Each squeeze of a caulking gun must grip a smooth rod, carry it forward, then let it go. One plate, threaded on the rod, does this. Heights are from the rod's axis.

- Rod: hexagon, 7 mm across flats, with flats on top and below. It may be oily.
- Drive pin: 5 mm, across the plate's rear face. Its centre is 14 mm below at rest, 13.6 when the plate bites and 15.3 at the end. It pushes with up to 1,570 N.
- The trigger's cheeks, 13 mm apart, reach up to 8 mm below the axis.
- The body's window runs from 15 above to 21 below.
- A 12 mm spring round the rod presses the plate back, square to the rod, where it must slide freely.
- 200,000 plates a year.

Tilted by the pin, the plate bites the rod at two opposite edges of its hole. The hole is a diamond that bears on the rod's four slanted flats, and this wedge doubles the friction. With 4.5 mm of thickness the grip locks from a coefficient of about 4.5 / (4 × 13.6) = 0.08, so also on an oily rod.

Square, the hole clears each flat by 0.14 mm; at about 7° it bites. It arches 1.6 mm clear of the top and bottom flats with 2.2 mm radii, because tight corners there would crack first.

The head is 19 mm wide, with 4.9 mm of metal above the hole. The tail is 9 mm wide, to pass between the cheeks, and ends 19.5 mm down, below the pin's lowest position.

The plate is C45, pierced, blanked, broached and hardened. It isn't tumbled, as the hole's edges must stay sharp. Near the end of a full squeeze I estimate the arch at about its yield of 1,400 MPa; this is to be tested.

CAD program (CadQuery, mm):

```python
"""Drive plate."""

import cadquery as cq
from math import cos, radians, tan

ROD_AF = 7
PLATE_T, PLATE_W, PLATE_TOP, PLATE_NECK, TAIL_W, TAIL_END = 4.5, 19, 10, -7, 9, -19.5
COCK = 7
ARCH_R, HOLE_CORNER_R = 2.2, 0.6  # the hole arches over and under the rod


def prism(corners, thickness):
    """A prism from corners (x, y, radius)."""
    body = cq.Workplane("XY").polyline([(x, y) for x, y, r in corners]).close().extrude(thickness)
    for x, y, r in corners:
        body = body.edges(cq.selectors.NearestToPointSelector((x, y, thickness / 2))).fillet(r)
    return body


def grip_hole(thickness, tilt):
    """A plate's hole, which bites the rod's four slanted flats at that tilt and arches over the other two.
    The wedge doubles the friction: the plate locks from a coefficient of about 0.08."""
    shift, squeeze = thickness / 2 * tan(radians(tilt)), cos(radians(tilt))
    wide, apex = (ROD_AF + shift * squeeze) / 3 ** 0.5, ROD_AF / squeeze + shift
    return [(wide, 0, HOLE_CORNER_R), (0, apex, ARCH_R), (-wide, 0, HOLE_CORNER_R), (0, -apex, ARCH_R)]


def plate_corners():
    head, tail = PLATE_W / 2, TAIL_W / 2
    half = [(tail, TAIL_END, 2), (tail, PLATE_NECK, 2), (head, PLATE_NECK, 2.4), (head, PLATE_TOP, 3)]
    return half + [(-x, y, r) for x, y, r in half[::-1]]


plate = prism(plate_corners(), PLATE_T).cut(prism(grip_hole(PLATE_T, COCK), PLATE_T))

result = plate
```
